We need the clear pressure vessel of a throw-away gas filter, closed at the top. Heights are from its rim, which stands on an aluminium foot.

- Foot: M33 x 1.5 thread from 3 to 9; 27.9 mm spigot from 13 to 23.5, with 25 x 2 O-rings in 25 mm grooves at 17 and 21.
- Clamping nut: slides on from above. Its mouth is 37.5 mm from 22 to 25; below that its bore is at least 42 mm.
- Centre tube: 7 mm outside, top at 246. Centre it, stop it at 247 and let gas in over its end.
- A porous disc, 26.2 x 3 mm, must stay put under about 58 mL of granules. Colour indicators in the tube, between 30 and 78, must be visible below it.

Pressure is 15 bar for a year at room temperature; keep sustained stress under 14 MPa. Height is limited to 280 mm. Plan for 5,000 a year.

Clear, tough and threaded in one piece at this volume means moulded polycarbonate.

The outside tapers from 36.6 mm to 25.2 mm below the dome, and the bore tapers too, so the moulding leaves its core. The wall is thinnest just under the dome: 1.5 × 20.8 / (2 × 2.18) = 7.2 MPa. The end is domed because a flat one would bend under pressure.

The sealing bore narrows from 28.3 to 28.1 mm, which squeezes both O-rings by about 20%. The rim flares to 41 mm to leave wall outside the thread.

The porous disc snaps between a step at 81 and a bead. The bead narrows the 26 mm bore to 25.75 mm, a 1% stretch, so it can be stripped off the core. The space below stays empty and the indicators show.

Crossed fins in the dome form a funnel that guides, centres and stops the tube; gas passes between them. Four notches in the rim hold the moulding while the thread sleeve unscrews. The gate is at the apex.

CAD program (build123d, mm):

```python
"""Shell."""

from build123d import *

EDGE = 0.5
FLANGE_H = 4
FOOT_THREAD_D = 33
CONE_Z = 27.5
SHELL_H = 252.5
RIM_D, RIM_H, FLARE_H, SHELL_THREAD_H, LEAD_IN_Z = 41, 3, 16, 9.5, 14
SHELL_D, SHELL_TOP_D = 36.6, 24.6
NOTCHES, NOTCH_W, NOTCH_H = 4, 4, 1  # hold the moulding while its thread is unscrewed
SEAL_D, STEP_Z, STEP_D, BED_D, BED_TOP_D = 28.3, 81, 26, 24.8, 20.6
SUPPORT_H = 3
BEAD_D, BEAD_FLANK = 25.75, 1  # the bed support snaps over this bead, which is low enough to strip
DOME_Z, ROOF = 240.8, 2.2  # domed against the pressure
GATE_PAD_D = 4
FIN_T, FIN_ROOT_T, FIN_Z = 1, 1.5, 238  # crossed fins in the dome
NEST_D, NEST_Z, NEST_TOP = 7.3, 244, 247  # they centre and stop the tube


def turned(*outline):
    """A solid of revolution about z, from (diameter, height) corners."""
    with BuildPart() as body:
        with BuildSketch(Plane.XZ):
            with BuildLine():
                Polyline([(d / 2, z) for d, z in outline], close=True)
            make_face()
        revolve(axis=Axis.Z)
    return body.part


def domed(apex, *outline):
    """The same, closed by a dome from the last corner to the height apex."""
    corners = [(d / 2, z) for d, z in outline]
    with BuildPart() as body:
        with BuildSketch(Plane.XZ):
            with BuildLine():
                Polyline((0, apex), *corners)
                TangentArc((0, apex), corners[-1], tangent=(1, 0))
            make_face()
        revolve(axis=Axis.Z)
    return body.part


def shell_d(z):
    return SHELL_D + (SHELL_TOP_D - SHELL_D) * (z - FLARE_H) / (SHELL_H - FLARE_H)


def bed_d(z):
    return BED_D + (BED_TOP_D - BED_D) * (z - STEP_Z) / (SHELL_H - ROOF - STEP_Z)


def rim_notches():
    with BuildPart() as notches:
        with BuildSketch():
            with PolarLocations((FOOT_THREAD_D + RIM_D) / 4, NOTCHES):
                Rectangle((RIM_D - FOOT_THREAD_D) / 2 + 2, NOTCH_W)
        extrude(amount=NOTCH_H, taper=10)
    return notches.part


def dome_fins():
    """A funnel that leads the tube's end into its nest; the gas goes over between the fins."""
    room = domed(SHELL_H - ROOF / 2, (0, NEST_TOP), (NEST_D, NEST_TOP), (NEST_D + 0.2, NEST_Z),
                 (bed_d(FIN_Z) + EDGE, FIN_Z), (bed_d(DOME_Z) + ROOF, DOME_Z))
    with BuildPart() as fins:
        with BuildSketch(Plane.XY.offset(FIN_Z)):
            Rectangle(SHELL_TOP_D, FIN_T)
            Rectangle(FIN_T, SHELL_TOP_D)
        with BuildSketch(Plane.XY.offset(SHELL_H)):
            Rectangle(SHELL_TOP_D, FIN_ROOT_T)
            Rectangle(FIN_ROOT_T, SHELL_TOP_D)
        loft()
        add(room, mode=Mode.INTERSECT)
    return fins.part


seat_z = STEP_Z - SUPPORT_H
outside = domed(SHELL_H, (0, 0), (RIM_D, 0), (RIM_D, RIM_H), (SHELL_D, FLARE_H), (shell_d(DOME_Z), DOME_Z))
inside = domed(SHELL_H - ROOF, (0, 0), (FOOT_THREAD_D, 0), (FOOT_THREAD_D, SHELL_THREAD_H), (SEAL_D, LEAD_IN_Z),
               (SEAL_D - 0.2, CONE_Z - FLANGE_H), (STEP_D, seat_z - 2 * BEAD_FLANK), (BEAD_D, seat_z - BEAD_FLANK),
               (STEP_D, seat_z), (STEP_D, STEP_Z), (BED_D, STEP_Z), (bed_d(DOME_Z), DOME_Z))
gate_pad = turned((0, SHELL_H - 1), (GATE_PAD_D + 2, SHELL_H - 1), (GATE_PAD_D, SHELL_H), (0, SHELL_H))
notches, fins = rim_notches(), dome_fins()
with BuildPart() as shell:
    add(outside)
    add([inside, notches], mode=Mode.SUBTRACT)
    add([fins, gate_pad])

result = shell.part
```
